- Carries the electrics of a radio-steered tiller on its deck, under a steel cover.
- Datum: the cover's inner front corner at deck level. X runs across, Y to the rear, H up. The cover's cavity is 79 x 196 mm, 146.5 high; its lower edge hangs at H 27, cut up to H 44 at the rear.
- On the floor: motor controller at X 41.5, Y 122.5 (M4 holes 44 x 86). Contactor at X 57.5 and fuse at X 23.5, both at Y 39.5 (M4 holes 46 apart in Y).
- Upright at the X 0 side: circuit board, holes 90 x 62, centred at Y 87.5, H 84.
- Cover screws: M4 through the X 0 side at Y 56.5 and 84.5, H 133.
- A switch and a button enter that side near Y 15, H 110 to 129.
- Rear cable grommets: 25 mm hole at X 20.5, H 23; 32 mm at X 55.5, H 24.
- Mud, hosing, engine vibration. 300 a year.

One folded sheet can be floor, water barrier and board mount together. At 300 a year I laser-cut and fold it from 2 mm DC01, then coat it.

The floor is 78.5 by 193 mm, which leaves the cover 0.5 to 1.5 mm on three sides. The front and outer walls rise to 44 mm, so the cover laps them by 17. The rear wall rises to 60, because the cover is cut away there to 44. The last 30 mm of the outer wall rise to 60 too. At 44 they would leave a gap 3 mm wide at the rear outer corner with no lap, and a hose could drive water in. At 60 that corner has the rear wall's lap of 16, and water that turns forward beside the wall has 30 mm of a 0.5 mm gap to pass. The rest of the outer wall stays at 44, so that a screwdriver reaches the board's lower screws, at H 53, straight over it. The corners are closed and take seam sealer.

The X 0 wall runs up to 144.5 mm. It holds the board on four pressed standoffs, and two clinch nuts for the cover screws. Its front 29 mm is cut down to 44, where the switch and button need room.

Eight 4.5 mm floor holes match the electrics' feet. Their screws pass on through the deck, so they hold the tray as well.

The model, in OpenSCAD:

```openscad
// Control tray. Its corners are closed and filled with seam sealer, and the cover laps over its walls all round. The electrics' screws hold it on the deck.
//
// The brief's datum lies at x 77.5, y -227.5, z 0. Heights in the constants are measured from the ground, 84 below the deck.

$fn = 96;
eps = 0.01;

CLEAR_4 = 4.5;  // clearance hole
CLINCH_4 = 5.4;  // self-clinching nut's hole
SIDES = [-1, 1];
DECK_Z = 84;
SKIN = 1.5;
TRAY_T = 2;
CONTROL_X = [76, 158];
CONTROL_Y = [-229, -30];
CONTROL_Z = [111, 232];
CONTROL_SCREWS = [[-143, 217], [-171, 217]];
SWITCH_AT = [-212, 213];
CONTROL_GROMMETS = [[98, 107, 25], [133, 108, 32]];  // x, z and hole
CONTROL_WALL = 128;  // tops of the tray's walls
CONTROL_BACK = 144;
BOARD_AT = [-140, 168];
BOARD_HOLES = [90, 62];
DRIVER_AT = [119, -105];
DRIVER_HOLES = [44, 86];
CONTACTOR_AT = [135, -188];
FUSE_AT = [101, -188];
FOOT_HOLES = 46;

ELECTRIC_SCREWS = concat(
    [for (i = SIDES, j = SIDES) [DRIVER_AT[0] + i * DRIVER_HOLES[0] / 2, DRIVER_AT[1] + j * DRIVER_HOLES[1] / 2]],
    [for (p = [CONTACTOR_AT, FUSE_AT], j = SIDES) [p[0], p[1] + j * FOOT_HOLES / 2]]
);

CONTROL_TOP = CONTROL_Z[1] - DECK_Z;
WALL_X = CONTROL_X[0] + SKIN;
CONTROL_REAR = CONTROL_Y[1] - 2 * SKIN;
STANDOFFS = [for (i = SIDES, j = SIDES) [BOARD_AT[0] + i * BOARD_HOLES[0] / 2, BOARD_AT[1] + j * BOARD_HOLES[1] / 2]];

x0 = WALL_X;
x1 = CONTROL_X[1] - SKIN - 0.5;
y0 = CONTROL_Y[0] + 2 * SKIN;
y1 = CONTROL_REAR;
bend = 2 * TRAY_T;
seam = TRAY_T + 0.5;
wall = CONTROL_WALL - DECK_Z;
back = CONTROL_BACK - DECK_Z;
top = CONTROL_TOP - SKIN - 2;

function arc(centre, r, from, to, steps = $fn / 4) =
    [for (i = [0:steps]) let (a = from + (to - from) * i / steps) centre + r * [cos(a), sin(a)]];

// Section of bent sheet: a channel from a to b, with a wall of its own height at each end.
module folded(a, b, height_a, height_b, thickness) {
    outer = 2 * thickness;
    inner = thickness;
    ca = [a + outer, outer];
    cb = [b - outer, outer];
    polygon(concat(
        [[a, height_a]],
        arc(ca, outer, 180, 270),
        arc(cb, outer, 270, 360),
        [[b, height_b], [b - thickness, height_b]],
        arc(cb, inner, 360, 270),
        arc(ca, inner, 270, 180),
        [[a + thickness, height_a]]
    ));
}

// A box between two values on each axis.
module block(x, y, z) {
    translate([x[0], y[0], z[0]])
        cube([x[1] - x[0], y[1] - y[0], z[1] - z[0]]);
}

// Holes along z, through the floor.
module drilled(size, places) {
    for (p = places)
        translate([p[0], p[1], -eps])
            cylinder(d = size, h = TRAY_T + 2 * eps);
}

// Holes along x at (y, height above the ground), through the tall wall.
module across(size, places) {
    for (p = places)
        translate([x0 - eps, p[0], p[1] - DECK_Z])
            rotate([0, 90, 0])
                cylinder(d = size, h = TRAY_T + 2 * eps);
}

// Floor and the walls along y.
module side_walls() {
    difference() {
        translate([0, y1, 0])
            rotate([90, 0, 0])
                linear_extrude(y1 - y0)
                    folded(x0, x1, top, back, TRAY_T);
        block([x0 - eps, x1 + eps], [y0 - eps, y0 + bend], [-eps, bend + 0.5]);
        block([x0 - eps, x1 + eps], [y1 - bend, y1 + eps], [-eps, bend + 0.5]);
    }
}

// Floor and the walls along x.
module end_walls() {
    difference() {
        translate([x0 + seam, 0, 0])
            rotate([90, 0, 90])
                linear_extrude(x1 - x0 - 2 * seam)
                    folded(y0, y1, wall, back, TRAY_T);
        block([x0, x0 + bend], [y0 - eps, y1 + eps], [-eps, bend + 0.5]);
        block([x1 - bend, x1], [y0 - eps, y1 + eps], [-eps, bend + 0.5]);
    }
}

module tray() {
    difference() {
        union() {
            side_walls();
            end_walls();
        }
        // room for the switch and the button
        block([x0 - eps, x0 + TRAY_T + eps], [y0 - eps, SWITCH_AT[0] + 15], [wall, top + eps]);
        // a screwdriver reaches the board's lower screws here; the rear end stays high behind the cover's cutaway
        block([x1 - TRAY_T - eps, x1 + eps], [y0 - eps, y1 - 30], [wall, back + eps]);
        across(CLINCH_4, CONTROL_SCREWS);
        across(4.2, STANDOFFS);
        drilled(CLEAR_4, ELECTRIC_SCREWS);
        for (g = CONTROL_GROMMETS)
            translate([g[0], y1 + eps, g[1] - DECK_Z])
                rotate([90, 0, 0])
                    cylinder(d = g[2], h = TRAY_T + 2 * eps);
    }
}

tray();
```
